A robot's upper arm is an open aluminium channel, 63 mm deep with walls of about 5 mm, and needs a removable closure that makes it stiff against up to 530 N m of twist. From the shoulder axis (x = 0, heights from the rim), the rim is rounded at 100 mm radius there and 85 mm at x = 590, with a waist 146 mm wide. M4 threads lie at x = 43 to 547 in steps of 84, at y = ±83, 73, 67.5, 65.5, 66, 68.5 and 73.5. Steel sleeves of 6.01 mm stand 4 mm out of these. Further threads are at (-92.5, 0), (-55, ±74), (630, ±66.5) and (667.5, 0). A circuit board 99 mm across at x = 590 rises 42 mm, with plugs above it. People may touch the arm; 800 a year.

Twist decides this part: it must close the channel to a tube, so it is metal and screwed down all round. A356 sand casting gives the domed shape from a cheap pattern; the rim and seats are milled.

The dome is 78 mm high and clears the board and its plugs. With the channel it encloses about 16,000 mm², so 530 N m makes a shear flow of 530,000 / (2 × 16,000) = 17 N/mm. In the 4 mm wall that is under 5 MPa.

Along the seam it comes to 1.4 kN per 84 mm pitch, shared by friction and sleeves. Only the middle pair locates: a 6.03 mm round seat, and opposite it a slot with 1 mm of travel. The other twelve seats are 6.2 mm, so the pitch errors of two castings don't jam, yet they stop the seam after about 0.1 mm of slip.

Screw heads sit 17 mm above the rim in notches 8 mm wide, backed by bosses. These bosses are 15 mm wide and leave 3.8 mm of wall or more behind the notches. Sand-cast A356 needs at least 3 mm, and bosses 11 mm wide would leave only 1.8 to 2.3 mm. Hands may touch the notches' outer edges, so these are rounded by 0.5 mm with a file before painting.

CAD program (build123d, mm):

```python
"""Arm shell. Cast like the arm: it closes the open channel to a tube, which carries the twist of the offset forearm."""

import math
from functools import cache
from build123d import *

UPPER_ARM = 590
METRIC = {2.5: (0.45, 2.9, 4.5, 2), 3: (0.5, 3.4, 5.5, 2.5), 4: (0.7, 4.5, 7, 3), 5: (0.8, 5.5, 8.5, 4), 6: (1, 6.6, 10, 5), 8: (1.25, 9, 13, 6), 10: (1.5, 11, 16, 8)}
LEAD_IN = 0.5
ARM_RIM, ARM_CROWN, SHELL_WALL = 168, 246, 4  # depths
ARM_LEVELS = [(105, 97.3, 83.6, 26, 145, 130), (110, 97.5, 83.7, 41, 156, 140), (120, 97.9, 83.9, 55, 176, 155), (134, 98.5, 84.2, 65, 200, 172), (150, 99.2, 84.6, 70.5, 222, 188), (ARM_RIM, 100, 85, 73, 240, 200)]
SHELL_FULLNESS = 2.3
SHELL_SCREW_PITCH, SHELL_SCREW_ROWS = 84, (83, 73, 67.5, 65.5, 66, 68.5, 73.5)
SHELL_END_SCREWS = ((-92.5, 0), (-55, 74), (UPPER_ARM + 40, 66.5), (UPPER_ARM + 77.5, 0))
SHELL_SEAT = 17
SLEEVE_SEAT = 4
SLEEVE_SLIP, SLEEVE_SLOT, SLEEVE_ROOM = 6.03, 1, 6.2  # in the shell: the two seats that locate it (E8), the travel in one of them, and all other seats
SHELL_NOTCH, SHELL_BOSS = 8, 15  # width of the notches that sink the heads, and of the bosses behind them, which leave the 3 mm of wall that sand casting needs
CREASE_WIDTH, CREASE_DEPTH, CREASE_FORK = 1.6, 0.5, 36


def both_sides(spots):
    return [(x, side * y) for x, y in spots for side in ((1, -1) if y else (1,))]


def bores(spots, diameter, start, end, plane=Plane.XY, draft=0):
    """Round holes or bosses at these spots of a plane, from one height to another; with draft they narrow toward the end."""
    way, length = plane.z_dir * (1 if end > start else -1), abs(end - start)
    feet = [Plane(plane.from_local_coords((x, y, start)), plane.x_dir, way) for x, y in spots]
    if draft:
        return [Solid.make_cone(diameter / 2, diameter / 2 - length * math.tan(math.radians(draft)), length, foot) for foot in feet]
    return [Solid.make_cylinder(diameter / 2, length, foot) for foot in feet]


SHELL_SPOTS = both_sides([*((UPPER_ARM / 2 + (i - 3) * SHELL_SCREW_PITCH, y) for i, y in enumerate(SHELL_SCREW_ROWS)), *SHELL_END_SCREWS])
SHELL_DOWEL_SPOTS = SHELL_SPOTS[:2 * len(SHELL_SCREW_ROWS)]
SHELL_PIVOT, SHELL_SLIDE = (at for at in SHELL_DOWEL_SPOTS if at[0] == UPPER_ARM / 2)
SHELL_CLEAR_SPOTS = [at for at in SHELL_DOWEL_SPOTS if at not in (SHELL_PIVOT, SHELL_SLIDE)]


def arm_outline(z, shoulder, elbow, waist, shoulder_blend, elbow_blend):
    """Two round ends, joined to a straight waist by hollow arcs."""
    edges = [Edge.make_line((shoulder_blend, side * waist, z), (UPPER_ARM - elbow_blend, side * waist, z)) for side in (1, -1)]
    for x, way, radius, blend in ((0, 1, shoulder, shoulder_blend), (UPPER_ARM, -1, elbow, elbow_blend)):
        hollow = (blend ** 2 + waist ** 2 - radius ** 2) / (2 * (radius - waist))
        u, v = (size * radius / (radius + hollow) for size in (blend, waist + hollow))
        edges.append(Edge.make_three_point_arc((x + way * u, v, z), (x - way * radius, 0, z), (x + way * u, -v, z)))
        edges += [Edge.make_tangent_arc((x + way * blend, side * waist, z), (-way, 0, 0), (x + way * u, side * v, z)) for side in (1, -1)]
    return Wire(edges)


def sleeve_seats(spots, diameter, depth, plane=Plane.XY, travel=0):
    """Seats with a lead-in; the plane is the rim and looks into the piece. With travel they are slots along its y."""
    with BuildPart(mode=Mode.PRIVATE) as seats:
        for width, amount, taper in ((diameter, depth, 0), (diameter + 2 * LEAD_IN, LEAD_IN, 45)):
            with BuildSketch(plane):
                with Locations(spots):
                    if travel:
                        SlotCenterToCenter(travel, width, rotation=90)
                    else:
                        Circle(width / 2)
            extrude(amount=amount, taper=taper)
    return seats.part


def shell_crown(wall=0):
    """The shell's cross curve from rim to ridge: (height, share of the width)."""
    turns = [math.radians(a) for a in (0, 9, 20, 32, 45, 58, 70, 81, 88.5)]
    return [((ARM_CROWN - ARM_RIM - wall) * math.sin(t) ** (2 / SHELL_FULLNESS), math.cos(t) ** (2 / SHELL_FULLNESS) * (1 - 0.03 * math.sin(t))) for t in turns]


@cache
def shell_skin(wall=0):
    _, shoulder, elbow, waist, *blends = ARM_LEVELS[-1]
    return Solid.make_loft([arm_outline(z or -bool(wall), *((r - wall) * share for r in (shoulder, elbow, waist)), *blends) for z, share in shell_crown(wall)])


@cache
def shell_creases():
    """The fine line along the ridge, which forks at both ends."""
    with BuildPart() as lines:
        with BuildSketch(Plane.XY.offset(SHELL_SEAT)):
            with Locations((UPPER_ARM / 2, 0)):
                Rectangle(UPPER_ARM + 1, CREASE_WIDTH)
            with Locations([Location((x, 0), turn + side * CREASE_FORK) for x, turn in ((0, 180), (UPPER_ARM, 0)) for side in (1, -1)]):
                Rectangle(110, CREASE_WIDTH, align=(Align.MIN, Align.CENTER))
        extrude(amount=ARM_CROWN - ARM_RIM)
        add(shell_skin(CREASE_DEPTH), mode=Mode.SUBTRACT)
    return lines.part


def shell_notch_angle(x, y):
    """Each screw's notch runs out of the flank, away from the ridge."""
    return math.degrees(math.atan2(y, x - min(max(x, 0), UPPER_ARM)))


def shell_slots(width, start, taper=0):
    with BuildPart(mode=Mode.PRIVATE) as slots:
        with BuildSketch(Plane.XY.offset(start)):
            with Locations([Location(at, shell_notch_angle(*at)) * Pos(width / 2, 0) for at in SHELL_SPOTS]):
                SlotCenterToCenter(width, width)
        extrude(amount=ARM_CROWN - ARM_RIM, taper=taper)
    return slots.part


with BuildPart() as room:
    add(shell_skin(SHELL_WALL))
    add(shell_slots(SHELL_BOSS, -2.5, -1), mode=Mode.SUBTRACT)
with BuildPart() as shell:
    add(shell_skin())
    add(shell_creases(), mode=Mode.SUBTRACT)
    add(room.part, mode=Mode.SUBTRACT)
    add(bores(SHELL_SPOTS, METRIC[4][1], 0, SHELL_SEAT), mode=Mode.SUBTRACT)
    for spots, diameter, travel in (([SHELL_PIVOT], SLEEVE_SLIP, 0), ([SHELL_SLIDE], SLEEVE_SLIP, SLEEVE_SLOT), (SHELL_CLEAR_SPOTS, SLEEVE_ROOM, 0)):
        add(sleeve_seats(spots, diameter, SLEEVE_SEAT + 0.5, travel=travel), mode=Mode.SUBTRACT)
    add(shell_slots(SHELL_NOTCH, SHELL_SEAT), mode=Mode.SUBTRACT)  # their outer edges are filed round by 0.5 before painting, which isn't drawn

result = shell.part
```
